On a robot's gripper, a 6.35 mm aluminium tray carries a 1.7 kg valve terminal. Its rear is welded to a cross beam, and its front part needs a support that stands out sideways from an upright aluminium plate, 12.7 mm thick and 52 mm high. The tray's underside lies 2 mm below that plate's top edge, and the tray's far side is 187 mm from the plate's face. The support's line is 25 mm behind the plate's front end.

Someone may lean on the far end with 300 N. The gripper's mass counts against the robot's payload; 300 a year.

A short cantilever under the tray's front part is all that is needed. A piece of 6061-T6 box section, 30 × 30 × 4 mm, welds directly to the plate and the tray, with no brackets, and the same alloy family keeps the welds simple.

The worst load is the 300 N lean: 300 × 0.185 = 55 N m at the root. The section modulus, with the tube's rounded corners, is 2,840 mm³, so the stress is 20 MPa, low enough for metal softened by the weld. The 4 mm wall takes a weld bead without burning through.

At 30 mm high the tube stays within the plate's 52 mm and leaves room for a weld on both sides and below. It is cut square at 185 mm, 2 mm short of the tray's side, and the open end takes a push-in plug.

The model, in CadQuery:

```python
"""Front beam, drawn upright along z: the end at z = 0 is welded to the plate."""

import cadquery as cq

w, h, wall, length = 30, 30, 4, 185

bore = (
    cq.Workplane("XY")
    .rect(w - 2 * wall, h - 2 * wall)
    .extrude(length)
    .edges("|Z")
    .fillet(0.5 * wall)
)

result = (
    cq.Workplane("XY")
    .rect(w, h)
    .extrude(length)
    .edges("|Z")
    .fillet(1.5 * wall)
    .cut(bore)
)
```
